The foot of a wafer robot's lift column is its only mount, carrying 44 kg and 51 N m of tilt. Measured from the column's axis, the tool's floor plate has M8 threads on radius 138 at 8°, 140°, 188° and 320°, and 6 mm dowels at 164° and 344°; it may be out of level. Two uprights reach from 122 to 146 out, at -65° and 115°, each with M6 threads 131.5 out at 0 and ±36 across, and 6 mm pins at ±18. A screw support has M6 threads at (-55, -120), (-108, -40) and (-30, -50), and pins at (-80, -105) and (-62, -42). Two bumper posts have M5 threads 70 out at -65° and 115°. A closed belt round (-20, -93) and (-80, -68) is changed from below. Two sheet brackets take M4 screws, one 107 out at 47° and ±41 across, the other 105 out at 168° and ±23 across; a lead clamp takes two more, 50 out at 168° and ±30 across. Earth leads also need fixing. 150 a year, in clean air.

Everything bolts to one flat face, so I mill a disc from 6061 plate and anodise it, masked where earth lugs sit. A diameter of 300 takes in the uprights' 146 mm radius and leaves 7.5 mm outside the 9 mm holes for the M8 bolts.

The screws into uprights, support and posts come from below, and their heads must not touch the floor plate. At 12 mm thick, a 6.5 mm counterbore hides an M6 head and leaves 5.5 mm under it. Reamed holes go right through for the neighbours' pins; those for the floor's dowels are blind, 8 mm deep.

Three M8 threads on the mounting radius take levelling screws. A window with end radii of 24 and 21 lets the closed belt and a hand's tools through. M4 threads hold brackets, lead clamp and earth lug, and an M5 takes the tool's own earth.

CAD program (CadQuery, mm):

```python
"""Base."""

import math
import cadquery as cq


def polar(r, angle, about=(0, 0)):
    return about[0] + r * math.cos(math.radians(angle)), about[1] + r * math.sin(math.radians(angle))


def spaced(r, count, first=0):
    return [polar(r, first + 360 * k / count) for k in range(count)]


def both(*points):
    return [(x, side * y) for x, y in points for side in (1, -1)]


def turned(angle, x, z=0):
    return cq.Location((0, 0, 0), (0, 0, 1), angle) * cq.Location((x, 0, z))


def placed(frame, points):
    return [(frame * cq.Location((x, y, 0))).toTuple()[0][:2] for x, y in points]


def pitch_r(teeth):
    return teeth * BELT_PITCH / 2 / math.pi


def span(length, small, large):
    """The distance between two pulleys that a stock belt of this length gives."""
    free = length - (small + large) * BELT_PITCH / 2
    return (free + math.sqrt(free**2 - 8 * (pitch_r(large) - pitch_r(small)) ** 2)) / 4


CLEAR = {2.5: 2.9, 3: 3.4, 4: 4.5, 5: 5.5, 6: 6.6, 8: 9}
COUNTERBORE = {2.5: 5, 3: 6, 4: 8, 5: 9.5, 6: 11}
SLIP = 0.02
BELT_PITCH = 5
LIFT_TEETH = (20, 20)
LIFT_SPAN = span(230, *LIFT_TEETH)
BASE_D = 300
BASE_T = 12
COLUMN_A = -65
UPRIGHT_IN = 122
UPRIGHTS = [turned(COLUMN_A + a, UPRIGHT_IN, BASE_T) for a in (0, 180)]
END_SCREWS, END_PINS = [(9.5, 0), *both((9.5, 36))], both((9.5, 18))
MOUNT_R = 138
BASE_MOUNTS, BASE_DOWELS, BASE_JACKS = ([polar(MOUNT_R, a) for a in angles] for angles in ((8, 140, 188, 320), (164, 344), (90, 196, 334)))
POSTS = spaced(70, 2, COLUMN_A)
SCREW_R = 95
SCREW_A = -102
LIFT_BELT_A = 157
SCREW_AT = polar(SCREW_R, SCREW_A)
LIFT_MOTOR_AT = polar(LIFT_SPAN, LIFT_BELT_A, SCREW_AT)
AT_LIFT_PLATE = cq.Plane(origin=(*LIFT_MOTOR_AT, 0), xDir=(*polar(1, LIFT_BELT_A - 180), 0), normal=(0, 0, 1))
BELT_ROOM = (24, 21)  # radii round the motor's and the screw's pulley; the belt, 3.8 over its teeth, passes the flange
SUPPORT_SCREWS, SUPPORT_PINS = [(-55, -120), (-108, -40), (-30, -50)], [(-80, -105), (-62, -42)]
PANEL_A = 47
PANEL_X = 126
PANEL_FOOT = both((-19, 41))
BRACKET_A = 168
BRACKET_X = 128
BRACKET_FOOT = both((-23, 23))
BRIDGE_X, BRIDGE_SCREWS = -78, both((0, 30))  # holds the board's leads down on the base
EARTH_AT = [polar(128, 12), polar(128, -19)]
BOND_AT = polar(135, 82)  # M5, for the tool's own protective earth, which stays on when the plugs are pulled


def drill(body, points, d, depth):
    """Plain holes from the underside up."""
    return body.cut(cq.Workplane("XY").pushPoints(points).circle(d / 2).extrude(depth))


def ream(body, points, d, depth):
    """Blind holes for pins; the drill goes a little deeper than the reamer."""
    pilot = round(d) - 0.2
    end = depth + 0.6
    hole = (
        cq.Workplane("XZ")
        .polyline([(0, 0), (d / 2, 0), (d / 2, depth), (pilot / 2, depth), (pilot / 2, end), (0, end + 0.3 * pilot)])
        .close()
        .revolve(360, (0, 0, 0), (0, 1, 0))
    )
    for x, y in points:
        body = body.cut(hole.translate((x, y, 0)))
    return body


def counterbore(body, points, m, depth, sink):
    body = drill(body, points, CLEAR[m], depth)
    return drill(body, points, COUNTERBORE[m], sink)


def link_shape(plane, r0, r1, length):
    """Two circles on the X axis and their tangents."""
    a = math.degrees(math.acos((r0 - r1) / length))
    second = (length, 0)
    return (
        cq.Workplane(plane)
        .moveTo(*polar(r0, a))
        .threePointArc(polar(r0, 180), polar(r0, -a))
        .lineTo(*polar(r1, -a, second))
        .threePointArc(polar(r1, 0, second), polar(r1, a, second))
        .close()
    )


def at_uprights(points):
    return [p for frame in UPRIGHTS for p in placed(frame, points)]


def shifted(points, by):
    return [(x + by[0], y + by[1]) for x, y in points]


base = cq.Workplane("XY").circle(BASE_D / 2).extrude(BASE_T).faces(">Z").edges().chamfer(1)
base = base.cut(link_shape(AT_LIFT_PLATE, *BELT_ROOM, LIFT_SPAN).extrude(BASE_T))  # way to the lift belt
base = counterbore(base, at_uprights(END_SCREWS) + SUPPORT_SCREWS, 6, BASE_T, 6.5)
base = drill(base, at_uprights(END_PINS) + SUPPORT_PINS, 6 + SLIP, BASE_T)
base = counterbore(base, POSTS, 5, BASE_T, 5.5)
base = drill(base, BASE_MOUNTS, CLEAR[8], BASE_T)
base = ream(base, BASE_DOWELS, 6 + SLIP, 8)
base = drill(base, BASE_JACKS, 8, BASE_T)
base = drill(base, [BOND_AT], 5, BASE_T)
base = drill(base, placed(turned(PANEL_A, PANEL_X), PANEL_FOOT), 4, BASE_T)
base = drill(base, placed(turned(BRACKET_A, BRACKET_X), BRACKET_FOOT + shifted(BRIDGE_SCREWS, (BRIDGE_X, 0))) + EARTH_AT[:1], 4, BASE_T)

result = base
```
